- Floor of a plasma cleaner's cabinet, 1000 mm square. It also carries the lower pivots of four doors. Datum: cabinet middle; x right, y to the rear.
- Lies on two rails, 40 mm wide and high, at x ±479, and on 40 mm beams at y ±375, -119 and 221.
- Four posts, 40 mm square, rise from the rails at x ±479, y ±375.
- The front skin closes the front edge and reaches below it. On the other three sides the frame must be hidden under door openings 700 mm wide. Beside these, 1 mm skin closes the cabinet's corners, with an inside radius of 24 mm.
- Door bushes snap into 9 mm holes at (±490, 322), (-322, 490) and (302, -490). Their necks take 1.3 mm of coated sheet. Under the two at x ±490 the rails have 11 mm holes, which leave room for the bushes' barbs.
- M8 screws of the pump's buffers pass at x ±103, y -119 and 221.
- Load: 9 kg from each large door. The pump, 69 kg, stands over the beams.
- Quantity: 60 a year.

The pump's weight goes straight through the sheet into the beams, so the floor itself carries little more than doors. One millimetre of DC01 is enough. It also suits the bushes: with 0.08 mm of powder on each face it is 1.16 mm thick, inside their 1.3 mm necks.

The sheet is laser cut and three edges are bent down by 42 mm. These sills cover the 40 mm rails at the sides. At the rear, the door's pivot stands 95 mm beyond the last beam, and there the sill keeps the free edge from sagging. The front edge stays flat, because the front skin is welded along it.

Notches 43 mm wide leave 1.5 mm round each post, so the floor can go on before the posts. The folds are 704 mm long, with a small relief at each end. The pan is welded to the rails and powder coated with the frame.

CAD program (build123d, mm):

```python
"""Floor pan."""

from build123d import *

WIDTH = 1000
HALF = WIDTH / 2
SKIN = 1
FOLD = 2 * SKIN  # outside radius of a fold
CORNER, CORNER_R = 150, 24  # the corners' reach along each side, and their inside radius
OPENING = HALF - CORNER  # half the width of a service door's opening
SILL_Z = 110
CASTER_H = 101
CASTER_PLATE_T = 10
TUBE = 40
POST_X, POST_Y = HALF - SKIN - TUBE / 2, 125
BASE_Z = CASTER_H + CASTER_PLATE_T
FLOOR_Z = BASE_Z + TUBE + SKIN
SERVICE_W = 694
LOWER_W = 654
PIVOT_IN = 25
PIVOT_DEEP = 10
BUSH_D = 9
MOUTH_Y = -3
ROOM_DEEP = 670
WALL = 25
BACK_Y = ROOM_DEEP + WALL
PORT_OUT = 35
KF_GAP = 3.9
VALVE_A = 65
PUMP_INLET = -245
PUMP_FEET = (340, 206)
LINE_Y = MOUTH_Y + BACK_Y + PORT_OUT + KF_GAP + VALVE_A
PUMP_Y = LINE_Y + PUMP_INLET
CLEARANCE = {3: 3.4, 4: 4.5, 5: 5.5, 6: 6.6, 8: 9}  # ISO 273, medium
CUT = Mode.SUBTRACT


def across(axis, level):
    return {"X": Plane.YZ.offset(level), "Y": Plane.XZ.offset(-level), "Z": Plane.XY.offset(level)}[axis]


def prism(sketch, axis, start, end, mode=Mode.ADD):
    extrude(across(axis, min(start, end)) * sketch, amount=abs(end - start), dir=getattr(Axis, axis).direction, mode=mode)


def block(x0, x1, y0, y1, z0, z1, mode=Mode.ADD):
    with Locations(((x0 + x1) / 2, (y0 + y1) / 2, (z0 + z1) / 2)):
        Box(abs(x1 - x0), abs(y1 - y0), abs(z1 - z0), mode=mode)


def circles(d, *places):
    with BuildSketch() as sketch:
        with Locations(*(places or [(0, 0)])):
            Circle(d / 2)
    return sketch.sketch


def oblongs(w, h, r=0, *places):
    with BuildSketch() as sketch:
        with Locations(*(places or [(0, 0)])):
            if r:
                RectangleRounded(w, h, r)
            else:
                Rectangle(w, h)
    return sketch.sketch


def outline(*corners):
    """A polygon; a third number rounds that corner."""
    with BuildSketch() as sketch:
        Polygon(*[c[:2] for c in corners], align=None)
        for u, v, radius in (c for c in corners if len(c) == 3):
            fillet(sketch.vertices().sort_by_distance((u, v, 0))[0], radius)
    return sketch.sketch


def folded(t, *corners):
    """The section of a bent sheet that lies to the left of the line. The inside radius is t, or a corner's third number."""
    points = [Vector(*c[:2]) for c in corners]
    lefts = [Vector(0, 0, 1).cross(b - a).normalized() for a, b in zip(points, points[1:])]
    near, far = [], []
    for corner, point, a, b in zip(corners, points, [lefts[0], *lefts], [*lefts, lefts[-1]]):
        other, turn = point + (a + b) * (t / (1 + a.dot(b))), a.cross(b).Z
        r = corner[2] if len(corner) == 3 else t
        radii = [(), ()] if abs(turn) < 1e-6 else [(r + t,), (r,)] if turn > 0 else [(r,), (r + t,)]
        near.append((point.X, point.Y, *radii[0]))
        far.append((other.X, other.Y, *radii[1]))
    return outline(*near, *far[::-1])


def bore(d, axis, start, end, *places):
    prism(circles(d, *places), axis, start, end, CUT)


def grid(du, dv, nu=2, nv=2, middle=(0, 0)):
    return [(middle[0] + (i - (nu - 1) / 2) * du, middle[1] + (j - (nv - 1) / 2) * dv) for i in range(nu) for j in range(nv)]


def deck(*edge):
    """Floor or roof about the cabinet's middle, top face on z = 0, with that edge folded on the right, rear and left."""
    reach = OPENING + FOLD
    with BuildPart() as side:
        prism(folded(SKIN, *edge, (HALF, 0), (HALF - 10, 0)), "Y", -reach, reach)
    with BuildPart() as sheet:
        prism(oblongs(WIDTH - FOLD, WIDTH - FOLD, CORNER_R), "Z", -SKIN, 0)
        with Locations(*[Rot(0, 0, a) for a in (0, 90, 180)]):
            block(HALF - 3.5, HALF, -reach - 1.5, reach + 1.5, -SKIN, 0, CUT)  # leaves a relief at each end of the fold
            add(side.part)
    return sheet.part


def service_pivots():
    along, out = SERVICE_W / 2 - PIVOT_IN, HALF - PIVOT_DEEP
    return [(-out, along), (out, along), (-along, out)]


with BuildPart() as floor:
    add(deck((HALF, SILL_Z - FLOOR_Z)))
    prism(oblongs(TUBE + 3, TUBE + 3, 0, *grid(2 * POST_X, WIDTH - 2 * POST_Y)), "Z", -SKIN, 0, CUT)
    bore(BUSH_D, "Z", -SKIN, 0, *service_pivots(), (LOWER_W / 2 - PIVOT_IN, PIVOT_DEEP - HALF))
    bore(CLEARANCE[8], "Z", -SKIN, 0, *grid(*PUMP_FEET[::-1], middle=(0, PUMP_Y - HALF)))

result = floor.part
```
